The steering bridge of a small robot car has to stand 12 mm above the chassis, square to it and straight ahead. Take the middle of the joint as the datum. Both plates have M3 clearance holes 7 mm to each side of it, and 2.02 mm holes for 2 mm dowels 12 mm to each side, all on one line across the car. Steering gears turn from 6.7 mm ahead of that line. A knock puts 24 N upward on a front wheel: 54 mm ahead of the datum and 107 mm to one side with the wheels straight, or 123 mm ahead and 82 mm to one side at full lock. Mass matters. Two are made a year.

The knock twists the joint by 24 N × 107 mm = 2.6 N·m, so it needs a broad stance across the car. At full lock the knock also tips it lengthwise, by 24 N × 123 mm = 3.0 N·m. Length would help there, but the steering gears leave little room ahead, and more behind adds mass. A block 30 mm wide and 10 mm long keeps 1.7 mm from the steering gears, and leaves the tipping to the bolts.

It is milled from 6061-T6 and faced to 12 mm, because its height and parallel faces set how upright the steering pivot stands. All holes go in from one side.

Two 3.4 mm holes let long M3 bolts clamp chassis, block and bridge together. At full lock the knock tips the joint about its rear edge: 24 N × 128 mm / 5 mm = 614 N, shared by both bolts, which M3 bears easily. The dowel holes are reamed to 1.98 mm, so the dowels stay pressed in here and slip into both plates. One pair of dowels then lines up all three pieces.

A 6.5 mm bore through the middle takes out about 1.1 g and leaves 2 mm of wall to the bolt holes.

The model, in CadQuery:

```python
"""Riser."""

import cadquery as cq

SIDES = (-1, 1)  # right, left
PRESS = 0.02
CLEAR = {2: 2.4, 2.5: 2.9, 2.6: 2.9, 3: 3.4}  # clearance holes
DOWEL = 2
RISER_SIZE = (10, 30, 12)
RISER_BOLT_Y = 7
RISER_DOWEL_Y = 12
RISER_BORE = 6.5


def pairs(points):
    """Points on the right and on the left."""
    return [(x, s * y) for s in SIDES for x, y in points]


RISER_BOLTS, RISER_DOWELS = pairs([(0, RISER_BOLT_Y)]), pairs([(0, RISER_DOWEL_Y)])

riser = (
    cq.Workplane("XY")
    .box(*RISER_SIZE, centered=(True, True, False))
    .edges("|Z")
    .fillet(2)
    .faces(">Z")
    .workplane(origin=(0, 0, 0))
    .hole(RISER_BORE)
    .pushPoints(RISER_BOLTS)
    .hole(CLEAR[3])
    .pushPoints(RISER_DOWELS)
    .hole(DOWEL - PRESS)
)

result = riser
```
